This part hangs under the left side of a lifting work deck and joins it to the scissor below. Take the front pivot axis as datum. A block with four M10 threads on an 84 × 64 mm rectangle, and a shaft with a fifth on the axis, are screwed to the part's upright wall. A roller, 108.4 mm in diameter and 32 mm wide, travels from 1,404 to 1,796 mm behind the datum at pivot height, its near face 12 mm from the wall. It pushes up with as much as 7 kN and must be caught if it drops. Deck cross members rest above at 168, 1,050 and 1,933 mm, and a stiff bar backs the roller's way from above. Outdoors, galvanised; 25 a year.

The roller needs a way above it, a catch below it and a wall for the pivot block, which makes a channel. I fold it from 4.8 mm S355 sheet: at 25 a year the laser cuts the five 11 mm holes with the blank.

It is 120 mm high, so 110.5 mm inside. The pivot holes sit 1 mm above the middle. The roller then runs against the upper flange and clears the lower one by 2 mm, instead of dragging on both. The 50 mm flanges reach 45 mm from the wall's inner face, just past the roller's far side at 44.

The length is 2,065 mm, from 70 mm ahead of the pivot to 1,995 behind, just past the last cross member. With 7 kN midway between cross members 882 mm apart, the moment is 1.54 kN·m and the bending stress about 46 MPa. The roller also twists the channel, as it pushes 48 mm to one side of the shear centre, which lies outside the wall. That is 0.33 kN·m, and it adds about 100 MPa at the corners. The channel alone thus sees about 150 MPa, and S355 yields at 355. The bar above keeps the flange from bending locally.

CAD program (CadQuery, mm):

```python
"""Left top track.

The origin is at the rear end, at half height on the wall's outer face. X points outward, Y up and Z forward.
The pivot axis, the brief's datum, lies at Y = 1, Z = 1995.
"""

import cadquery as cq

T5 = 4.76
BEND_R = {T5: 6}
CLEAR = {10: 11}
STERN_Y = 3330
TRACK_H = 120
TRACK_FLANGE = 50
TOP_TRACK_Y = 1265
TRACK_OFF = 1
PIVOT_Y = 1335
TRACK_SECTION = [(-TRACK_FLANGE, -TRACK_H / 2), (0, -TRACK_H / 2), (0, TRACK_H / 2), (-TRACK_FLANGE, TRACK_H / 2)]
PIVOT_BOLTS = [(y, z) for y in (-42, 42) for z in (-32, 32)]

length = STERN_Y - TOP_TRACK_Y
pivot = TRACK_OFF
inner_y = TRACK_H / 2 - T5
inside = [(-TRACK_FLANGE, inner_y), (-T5, inner_y), (-T5, -inner_y), (-TRACK_FLANGE, -inner_y)]

result = (
    cq.Workplane("XY")
    .polyline(TRACK_SECTION + inside)
    .close()
    .extrude(length)
    .edges("|Z and >>X[-2]")
    .fillet(BEND_R[T5])
    .edges("|Z and >X")
    .fillet(BEND_R[T5] + T5)
    .copyWorkplane(cq.Workplane("YZ"))
    .pushPoints([(pivot + z, STERN_Y - PIVOT_Y + y) for y, z in (*PIVOT_BOLTS, (0, 0))])
    .hole(CLEAR[10], 2 * T5)
)
```
